- The loose outer jaw of a line clamp. It presses one or two bare conductors, copper or ACSR, into the fixed base.
- Datum: the bolt's axis and the base's clamping face.
- Base grooves, parallel to each other: one 11 mm to one side of the bolt, 4.3 mm in radius and 1.7 mm deep, for conductors 4 to 8.5 mm across; one 12.6 mm to the other side, 7.2 mm in radius and 3.5 mm deep, for 8.5 to 14.3 mm. Either may be used alone.
- A lug stands at each side of the base, beyond the grooves. The lugs are 40.6 mm apart, 11 mm long and 3.5 mm thick, and rise 3.5 mm above the face.
- The M10 bolt stands 28.5 mm above the face. A 2.2 mm spring washer and a 10 mm nut go on top, tightened to 20 N m.
- Two clamps per product make 40,000 a year. They live outdoors at -40 to 45 °C.

The jaw must grip the thinnest conductor in each groove before it touches the base. Its own grooves are 1.7 and 4.5 mm deep, so with the base they make 3.4 and 8.0 mm. A 4 mm conductor then holds the jaws 0.6 mm apart, and an 8.5 mm one 0.5 mm.

The thickest, 14.3 mm, holds them 6.3 mm apart. That limits the height: at most 6.3 + 9.5 + 2.2 + 10 = 28 mm at the bolt, just within its 28.5 mm. I use the full 9.5 mm across both grooves and slope the ends to 5 mm.

Claws 12 mm apart straddle each lug, so the jaw cannot turn with the nut. They are 4 mm deep and still overlap the lugs by about 0.7 mm with the thickest conductor in each groove.

With one thick conductor the jaw tilts about 11 degrees, and only the claws on its low side hold. The bolt hole widens from 11.5 to 13 mm to let it. So that the lugs let it too, both sides slope in by 12 degrees between the claws, from the clamping face up. With the thickest conductor alone in either groove, an upright low side would lean about 0.3 mm into the lug.

Alone, each groove holds its whole range, but the jaw does not hold every pair. Beside a 14.3 mm conductor it lands on the base's edge while the small groove is still 5.2 mm high. Beside an 8.5 mm one in the small groove, the large groove stays 9.3 mm high. A thinner conductor there is loose and can arc. Thinner partners only lower these limits: beside 12 mm the small groove still stays 4.5 mm high, too much for a 4 mm conductor. At the limit itself there is no grip yet, so the fitting instructions allow a pair only from 6 mm in the small groove and 10 mm in the large, and send a thinner conductor to a connector of its own.

Aluminium bronze takes the clamping force and does not rust. Tin plating suits it to both copper and aluminium strands. Investment casting forms the grooves, claws and flared hole together.

The part in CadQuery (millimetres):

```python
"""Clamp keeper."""

import cadquery as cq

CAST_EDGE, CAST_FILLET, SEAT_FILLET = 0.8, 1.5, 0.5
STRAP_W = 40
JAW_L = 32
KEEPER_T = 5
KEEPER_H = 9.5
KEEPER_BOSS = (26, 19)
LUG_L = 11
LUG_T = 3.5
LUG_PLAY = 0.3
CLAW_L, CLAW_PLAY = 4, 1  # the keeper's claws straddle the lugs
GROOVES = (-11, 4.3, 1.7, 1.7), (12.6, 7.2, 3.5, 4.5)  # (y, radius, depth in base, in keeper) for conductors 4 to 8.5 and 8.5 to 14.3 across, in a pair only from 6 and 10
KEEPER_HOLE = (11.5, 13)  # it flares, so that the keeper rocks onto a single conductor
SIDE_SLOPE = 12  # between the claws the sides slope in, so that the rocked keeper clears the lugs

foot, crown = (length / 2 for length in KEEPER_BOSS)
side, inside, outside = STRAP_W / 2, STRAP_W / 2 + LUG_PLAY + CLAW_PLAY, STRAP_W / 2 + LUG_PLAY + LUG_T

claws = (
    cq.Workplane("YZ", origin=(JAW_L / 2, 0, 0))
    .polyline([(side, 0), (inside, 0), (inside, -CLAW_L), (outside, -CLAW_L), (outside, KEEPER_T), (side, KEEPER_T)])
    .close()
    .extrude((LUG_L + CLAW_PLAY - JAW_L) / 2)
    .edges("|X and (>Y or <Z)")
    .fillet(CAST_EDGE)
    .edges(cq.selectors.NearestToPointSelector(((JAW_L + LUG_L + CLAW_PLAY) / 4, inside, 0)))
    .fillet(SEAT_FILLET)
    .mirror("YZ", union=True)
    .mirror("XZ", union=True)
)

lug_room = (
    cq.Workplane("XY", origin=(0, side, 0))
    .box(LUG_L + CLAW_PLAY, LUG_T, JAW_L, centered=(True, False, True))
    .rotate((0, side, 0), (1, side, 0), SIDE_SLOPE)
    .mirror("XZ", union=True)
)

keeper = (
    cq.Workplane("XZ")
    .polyline([(-crown, KEEPER_H), (-foot, KEEPER_T), (-foot, 0), (foot, 0), (foot, KEEPER_T), (crown, KEEPER_H)])
    .close()
    .extrude(side, both=True)
    .edges("|Y and (not <Z)")
    .fillet(CAST_FILLET)
    .cut(lug_room)
    .union(claws)
)

for y, radius, _, depth in GROOVES:
    groove = cq.Workplane("YZ").center(y, depth - radius).circle(radius).extrude(JAW_L / 2, both=True)
    keeper = keeper.cut(groove)

hole = (
    cq.Workplane("XZ")
    .polyline([
        (0, 0),
        (KEEPER_HOLE[0] / 2, 0),
        (KEEPER_HOLE[0] / 2, KEEPER_T),
        (KEEPER_HOLE[1] / 2, KEEPER_H),
        (0, KEEPER_H),
    ])
    .close()
    .revolve(360, (0, 0, 0), (0, 1, 0))
)

result = keeper.cut(hole)
```
